A robot's cable sleeve, 46 mm in diameter, runs up the outside of its lower arm and is held at two places. Between them and beyond them it swings freely as the joints move. We need the clamp for those places.

A rubber block grips the sleeve. The part in the clamp is 77 mm long, about 56 wide and 54.5 deep, and is open toward the arm. Below it hangs a wider collar, 36 mm long, which stays outside the clamp. The clamp must press the block against a flat pad on the arm, 78 mm long and 138 wide between its rounded edges, with two M8 threads 98 mm apart across the sleeve, 11.5 deep.

Expect about 100 N of pull from the flung harness, in any direction, and weld spatter. The clamp goes over a harness that is already finished, and one person fits it. Two to a robot makes 3,000 a year.

The clamp has to go on sideways over a finished harness, so it is a hat-shaped strip with an open underside and a screw through each foot. It is laser-cut from 2.66 mm DC01 sheet and folded four times on the brake. That needs no tool of its own at 3,000 a year.

Inside it is 56 mm wide and 54 deep, about half a millimetre shallower than the rubber. When the feet come down on the pad, the block is squeezed by that much and no more, however hard the screws are tightened.

It is 76 mm long, so the rubber stands a little past both edges and the sleeve never meets bare sheet. The feet reach 124 mm across. Their 9 mm holes are 98 mm apart, and an M8 head stands 12 mm clear of the upright wall, which leaves room for a key.

It is tumbled and powder-coated.

CAD program (FreeCAD, mm):

```python
"""Sleeve saddle."""

import FreeCAD as App
import Part
from FreeCAD import Vector


def outline(points, y):
    """A closed wire at y through anticlockwise points (x, z, corner radius) with square corners."""
    edges, ends = [], []
    for a, b, c in zip([points[-1], *points], points, [*points[1:], points[0]]):
        p, radius = Vector(b[0], y, b[1]), b[2]
        u = (p - Vector(a[0], y, a[1])).normalize()
        v = (Vector(c[0], y, c[1]) - p).normalize()
        start, end = p - u * radius, p + v * radius
        if radius:
            centre = start + v * radius
            middle = centre + (u - v).normalize() * radius
            edges.append([Part.Arc(start, middle, end).toShape()])
        else:
            edges.append([])
        ends.append((start, end))
    for corner, this, following in zip(edges, ends, [*ends[1:], ends[0]]):
        corner.append(Part.LineSegment(this[1], following[0]).toShape())
    return Part.Wire([edge for corner in edges for edge in corner])


def hat(t, inside, height, span, length, screws, hole):
    """A strip bent to a hat: feet on z = 0, crown across x, a screw through each foot."""
    a, b, h = inside / 2, span / 2, height
    half = [(a, 0, 2 * t), (b, 0, 0), (b, t, 0), (a + t, t, t), (a + t, h + t, 2 * t)]
    points = [*half, *((-x, z, r) for x, z, r in half[::-1]), (-a, h, t), (a, h, t)]
    solid = Part.Face(outline(points, length / 2)).extrude(Vector(0, -length, 0))
    holes = [Part.makeCylinder(hole / 2, t + 2, Vector(x, 0, -1)) for x in (screws / 2, -screws / 2)]
    return solid.cut(holes)


result = hat(t=2.66, inside=56, height=54, span=124, length=76, screws=98, hole=9)
Part.show(result)
```
